Job: the shaft that a gear sector swings on, 22.5 degrees back and forth, in a gauge that runs all day.

Datum: the front face of the rear plate. That plate is 1.21 mm thick; the front plate starts at 7 mm and is 0.91 mm thick. Both are brass, with oiled 1.25 mm bearing holes. The sector is brass, 0.61 mm thick with a 2.5 mm bore, and its rear face must sit at 4.2 mm. It has to be fixed square and for good, on the bench, before the shaft goes between the plates. Sideways load at the sector is at most 8 N, in overload. Keep within 1 mm outside either plate. There are two in every gauge, 40,000 a year. The air is damp and warm.

Small journals keep friction low, and nickel silver runs well in brass and does not rust, so the shaft is turned from that. Journals of 1.22 mm have 0.03 mm of play. They stand 0.3 mm out of the plates, with chamfered ends that find the holes when the front plate goes on.

The 2 mm body is 6.7 mm long between shoulders, which leaves 0.3 mm of end play. A collar of 3.4 x 0.8 mm sets the sector at 4.2 mm and keeps it square. The 2.5 mm seat fills the bore, and its edge is staked over to a 2.9 mm lip.

Strength is no concern. The front bearing takes 8 x 4.5 / 7 = 5.1 N. About 0.6 mm from the shoulder, that puts 17 MPa in the journal.

The part in OpenSCAD (millimetres):

```openscad
// Arbor, drawn as staked; staked = false gives the blank to turn.
//
// The datum, the rear plate's front face, is at z = BASE_Z = -17.8, and z runs toward the front plate.

$fn = 96;

TOP_Z = -10.8;
TOP_T = 0.91;
PILLAR_L = 7;
BASE_T = 1.21;
BASE_Z = TOP_Z - PILLAR_L;
SOCKET_Z = BASE_Z - BASE_T;
JOURNAL_D = 1.22;
SHAFT_D = 2;
END_PLAY = 0.3;
CHAMFER = 0.15;
SECTOR_Z = -13.6;
LEVER_T = 0.61;
ARBOR_SEAT = 2.5;
ARBOR_COLLAR = [3.4, 0.8];  // diameter, height
ARBOR_LIP = [2.9, 0.25];    // diameter, height
LINK_Z = SECTOR_Z + LEVER_T;
REAR_SHOULDER_Z = BASE_Z + END_PLAY / 2;
FRONT_SHOULDER_Z = TOP_Z - END_PLAY / 2;
JOURNAL_Z = TOP_Z + TOP_T + 0.3;

// The half section through [diameter, z] corners, revolved about z.
module turned(profile) {
    rotate_extrude()
        polygon([for (p = profile) [p[0] / 2, p[1]]]);
}

// Corners of a journal, from its shoulder to its chamfered end.
function shaft_end(d, start, end) = [
    [d, start],
    [d, end - (end > start ? CHAMFER : -CHAMFER)],
    [d - 2 * CHAMFER, end],
    [0, end]
];

function reversed(points) = [for (i = [len(points) - 1 : -1 : 0]) points[i]];

function rear_journal() = reversed(shaft_end(JOURNAL_D, REAR_SHOULDER_Z, SOCKET_Z - 0.3));

function arbor_seat(staked) =
    let (
        lip_d = ARBOR_LIP[0],
        lip_h = ARBOR_LIP[1],
        top = LINK_Z + lip_h * (pow(lip_d, 2) - pow(SHAFT_D, 2)) / (pow(ARBOR_SEAT, 2) - pow(SHAFT_D, 2))
    )
    staked
        ? [[ARBOR_SEAT, LINK_Z], [lip_d, LINK_Z], [lip_d, LINK_Z + lip_h], [SHAFT_D, LINK_Z + lip_h]]
        : [[ARBOR_SEAT, top], [SHAFT_D, top]];

function arbor_profile(staked) =
    let (collar_d = ARBOR_COLLAR[0], collar_h = ARBOR_COLLAR[1])
    concat(
        rear_journal(),
        [
            [SHAFT_D, REAR_SHOULDER_Z],
            [SHAFT_D, SECTOR_Z - collar_h],
            [collar_d, SECTOR_Z - collar_h],
            [collar_d, SECTOR_Z],
            [ARBOR_SEAT, SECTOR_Z]
        ],
        arbor_seat(staked),
        [[SHAFT_D, FRONT_SHOULDER_Z]],
        shaft_end(JOURNAL_D, FRONT_SHOULDER_Z, JOURNAL_Z)
    );

staked = true;

module arbor() {
    turned(arbor_profile(staked));
}

arbor();
```
